Two hinged covers on the back of a toy robot start from a crowned deck. Their hinges are ugly and catch fingers, so something fixed must hide them and lead the eye from the deck up to the covers.

Datum: midway between two seats on the deck, at their height.
- The seats lie 10 mm to each side; a 2.6 mm tapping screw comes up through each and stands 8 mm above it.
- The deck lies 0.6 mm below the datum, and 5 mm below it 43 mm ahead. Toward the sides it falls by another 6 mm at 43 mm out.
- The covers' front edge begins 19 mm behind, 20 mm up at the centre. It runs down to 6 mm below the datum, 46 mm out and 26 mm behind.
- Hinge knuckles, 4.4 mm thick, lie about 15 mm behind, from 12 mm out and 12 mm up to 31 mm out and 1 mm up.
- No fixing may show. Yearly need: 150,000.

A hood with a ridge does both jobs: it grows from the deck's line to the height of the covers, and leaves room for the knuckles beneath. I mould it in ABS, 2 mm thick.

The ridge climbs to 20.5 mm above the seats at the rear edge, 15 mm behind the datum. That edge sweeps back by 7 mm in 45, in line with the covers, and leaves them a gap of 3.6 mm along the body.

Two bosses hang from the roof down to the seats. Their pilot holes are 11 mm deep for the 8 mm of screw, so all fixing stays below. Holes of 9.5 mm would take the screws too, but over their ends the plastic would be 3.5 mm thick, against 2 mm around them, and would sink into two marks that betray the screws; 11 mm leaves about 2 mm. That alone won't do: where they meet the roof, the bosses' own walls are 2 mm thick too, while a roof of 2 mm hides only about 1.2 mm, and they could still draw two rings. So a groove 1.5 mm wide and 0.6 mm deep runs round the foot of each boss, where it leaves 1.4 mm of roof, and the outside gets a fine grain, which covers a faint ring. The first mouldings must show whether any mark is left. The underside is cut to the deck's own crown with 0.05 mm of clearance. A rim running out to nothing wouldn't fill in the mould and would be sharp, so it ends in a land of 0.6 mm.

The model, in FreeCAD:

```python
"""Fairing, drawn where it stands on the robot: the brief's datum lies at (0, -45, 157.5), -y is ahead and z is up. Its outside gets a fine grain."""

import math
import FreeCAD as App
import Part
from FreeCAD import Vector

WALL, DRAFT = 2, 1
PILOT = 2.1
BOSS = 5.6
GROOVE_WIDE, GROOVE_DEEP = 1.5, 0.6  # round the foot of each boss, lest its wall draw a ring on the roof
POD_X, POD_END, HIP_Z = 54, 127, 90
POD_HIGH = (59, 46.5)
DECK_CROWN = 9.5
FAIRING_FOOT = 147
FAIRING = [(-94, 4, 149.5), (-80, 18, 158), (-66, 31, 165.5), (-48, 41, 172.5), (-30, 47, 178), (-16, 49, 180.5)]  # y, half width, ridge
FAIRING_END, EDGE_SWEEP = -30, 7 / 45  # its rear edge at the ridge, and how that runs back toward the sides
FAIRING_RIM = [(0, -87.6), (5.7, -84), (15, -76), (22.8, -68), (28.8, -60), (34.6, -50), (39, -40), (42.5, -30), (44.6, -22)]  # ends in a land of 0.6 in place of a feather edge
FAIRING_SCREWS, FAIRING_SEAT = [(10, -45), (-10, -45)], 157.5
WING_BULGE = 0.095


def pegs(points, d, root, tip, draft=DRAFT):
    """Round bosses, or the pins that form holes: d across at the tip."""
    high = abs(tip - root)
    wide = d / 2 + high * math.tan(math.radians(draft))
    return [Part.makeCone(wide, d / 2, high, Vector(x, y, root), Vector(0, 0, tip - root)) for x, y in points]


def pilots(points, mouth, end):
    """Holes for tapping screws: of their size at half their depth."""
    return pegs(points, PILOT - abs(end - mouth) * math.tan(math.radians(0.6)), mouth, end, 0.6)


def along_pod(sizes, y):
    return sizes[0] + (sizes[1] - sizes[0]) * (y / POD_END) ** 2


def deck_skin(wall):
    sections = []
    for y in (-140, -75, -10):
        top, half = HIP_Z + along_pod(POD_HIGH, y) + DECK_CROWN - wall, POD_X + 6
        edge = top - DECK_CROWN * (half / POD_X) ** 2
        left, right = Vector(-half, y, edge), Vector(half, y, edge)
        sides = Part.makePolygon([left, Vector(-half, y, 110), Vector(half, y, 110), right])
        crown = Part.Arc(right, Vector(0, y, top), left).toShape()
        sections.append(Part.Wire(sides.Edges + [crown]))
    return Part.makeLoft(sections, True, False, False, 8)


def arch(ridge, foot, bulge):
    """The middle of an arc from a ridge down to a foot."""
    chord = foot - ridge
    return (ridge + foot) * 0.5 + Vector(-chord.z, 0, chord.x) * bulge


def fairing_skin(wall):
    sections = []
    for y, half, ridge in FAIRING:
        if y < -85:
            y += 2 * wall
        else:
            half -= 1.1 * wall
            ridge -= 1.1 * wall
        top = Vector(0, y, ridge)
        right = Vector(half, y, FAIRING_FOOT - wall / 4)
        left = Vector(-half, y, right.z)
        middle = arch(top, right, WING_BULGE)
        sections.append(Part.Wire([
            Part.Arc(right, middle, top).toShape(),
            Part.Arc(top, Vector(-middle.x, y, middle.z), left).toShape(),
            Part.LineSegment(left, right).toShape(),
        ]))
    return Part.makeLoft(sections, True, False, False, 8)


def end_outline(z):
    """The outline that trims the rear edge, with a round of 2 at the ridge; it narrows by a draft of 0.6 degrees from z = 145 up."""
    sweep = math.atan(EDGE_SWEEP)
    r = 2 + (z - 145) * math.tan(math.radians(0.6))
    centre = FAIRING_END + 2 / math.cos(sweep)
    x, y = r * math.sin(sweep), centre - r * math.cos(sweep)
    side = centre - r / math.cos(sweep) + 60 * EDGE_SWEEP
    left, right = Vector(-x, y, z), Vector(x, y, z)
    lines = Part.makePolygon([right, Vector(60, side, z), Vector(60, -100, z), Vector(-60, -100, z), Vector(-60, side, z), left])
    return Part.Wire(lines.Edges + [Part.Arc(left, Vector(0, centre - r, z), right).toShape()])


def rim_curve(side):
    curve = Part.BSplineCurve()
    curve.interpolate([Vector(side * x, y, 145) for x, y in FAIRING_RIM])
    return curve.toShape()


# Outside, trimmed to its rear edge and its rim
fairing = fairing_skin(0)
fairing = fairing.common(Part.makeLoft([end_outline(145), end_outline(190)], True, True))

x, y = FAIRING_RIM[-1]
rear = Part.LineSegment(Vector(x, y, 145), Vector(-x, y, 145)).toShape()
rim = Part.Wire([rim_curve(1), rear, rim_curve(-1)])
fairing = fairing.common(Part.Face(rim).extrude(Vector(0, 0, 45)))

# Inside, with the grooves and round the bosses
groove_skin = fairing_skin(WALL - GROOVE_DEEP)
grooves = [groove.common(groove_skin) for groove in pegs(FAIRING_SCREWS, BOSS + 2 * GROOVE_WIDE, FAIRING_SEAT, 180)]
inside = fairing_skin(WALL).fuse(grooves)
inside = inside.cut(pegs(FAIRING_SCREWS, BOSS, 180, FAIRING_SEAT))
fairing = fairing.cut(inside)

fairing = fairing.cut(deck_skin(-0.05))
fairing = fairing.cut(pilots(FAIRING_SCREWS, FAIRING_SEAT, FAIRING_SEAT + 11))  # so deep that the roof is no thicker over them

result = fairing
Part.show(result)
```
